The battery of our wire trolley hangs through a window in the deck, held by a painted aluminium band. Four of these pieces carry the band from the deck's underside.

Take the deck's underside as height 0 and the band's end face as the vertical datum. The band is 3 mm thick and runs from 12 to 42 mm above the underside. The window's edge stands 3.5 mm out from the band. In the deck, 14 mm out from the band, is an M5 insert that opens downward.

The battery weighs 4.7 kg. Hoisting can raise its pull to 84 N, and in the worst case two pieces on a diagonal take all of it. The trolley works outdoors. We need 40 a year.

The piece must reach from under the deck up through a 3.5 mm gap, so it is an angle with a 3 mm wall: one leg under the deck, one up against the band. Stock 6063 angle, sawn 20 mm long and drilled once, needs no bending.

The upright is 30 mm high from the heel. It starts 3 mm below the deck and so overlaps the band by 15 mm, enough to weld it there before painting. The flat leg is 20 mm wide with a 5.5 mm hole 14 mm from the heel, which leaves 3.25 mm of metal outside the hole.

At 42 N a piece, the lever from bolt to upright is 11 mm: 460 N mm on a section of 20 x 3 gives 15 N/mm2. That stays low even for aluminium softened by welding.

The part in build123d (millimetres):

```python
"""Cradle cleat. y = 0 is the band's end face; z = 0 is the underside of the flat leg, 3 mm below the deck's underside."""

from typing import NamedTuple
from build123d import *

PITCH = {3: 0.5, 4: 0.7, 5: 0.8, 6: 1, 8: 1.25, 10: 1.5}
CLEAR = {3: 3.4, 4: 4.5, 5: 5.5, 6: 6.6, 10: 11}
CLEAT_ANGLE = (20, 30)
CLEAT_L = 20
CLEAT_HOLE = 14
WALL = 3
X = Vector(1, 0, 0)
Z = Vector(0, 0, 1)
LOW = (Align.CENTER, Align.CENTER, Align.MIN)


class Drilled(NamedTuple):
    """A hole from "at" along "way". tap: depth of thread; sink: countersink diameter."""

    at: tuple
    way: Vector
    d: float
    depth: float
    tap: float = 0
    sink: float = 0
    reamed: bool = False


def toward(at, way):
    """The place of a round part at a point, with its axis along a direction."""
    return Location(Plane(origin=at, z_dir=way))


def drill(holes):
    for hole in holes:
        with Locations(toward(hole.at, hole.way)):
            if hole.tap:
                Cylinder(hole.d / 2, hole.tap, align=LOW, mode=Mode.SUBTRACT)
            Cylinder((hole.d - PITCH[hole.d] if hole.tap else hole.d) / 2, hole.depth, align=LOW, mode=Mode.SUBTRACT)
            if hole.sink:
                Cone(hole.sink / 2, hole.d / 2, (hole.sink - hole.d) / 2, align=LOW, mode=Mode.SUBTRACT)


def outline(corners):
    """A polygon from (u, v) or (u, v, corner radius)."""
    points = [c[:2] for c in corners]
    turning = sum(a[0] * b[1] - a[1] * b[0] for a, b in zip(points, points[1:] + points[:1]))
    with BuildSketch(mode=Mode.PRIVATE) as shape:
        Polygon(*(points if turning > 0 else points[::-1]), align=None)
        for corner in corners:
            if len(corner) > 2:
                fillet(shape.vertices().sort_by_distance((*corner[:2], 0))[0], corner[2])
    return shape.sketch


def angle_bar(legs, length):
    """Stock angle along X with its heel on the axis."""
    wide, high = legs
    extrude(Plane.YZ * outline([(0, 0), (wide, 0), (wide, WALL), (WALL, WALL), (WALL, high), (0, high)]), length, dir=X)


CLEAT_HOLES = [Drilled((CLEAT_L / 2, CLEAT_HOLE, 0), Z, CLEAR[5], WALL)]

with BuildPart() as cleat:
    angle_bar(CLEAT_ANGLE, CLEAT_L)
    drill(CLEAT_HOLES)

result = cleat.part
```
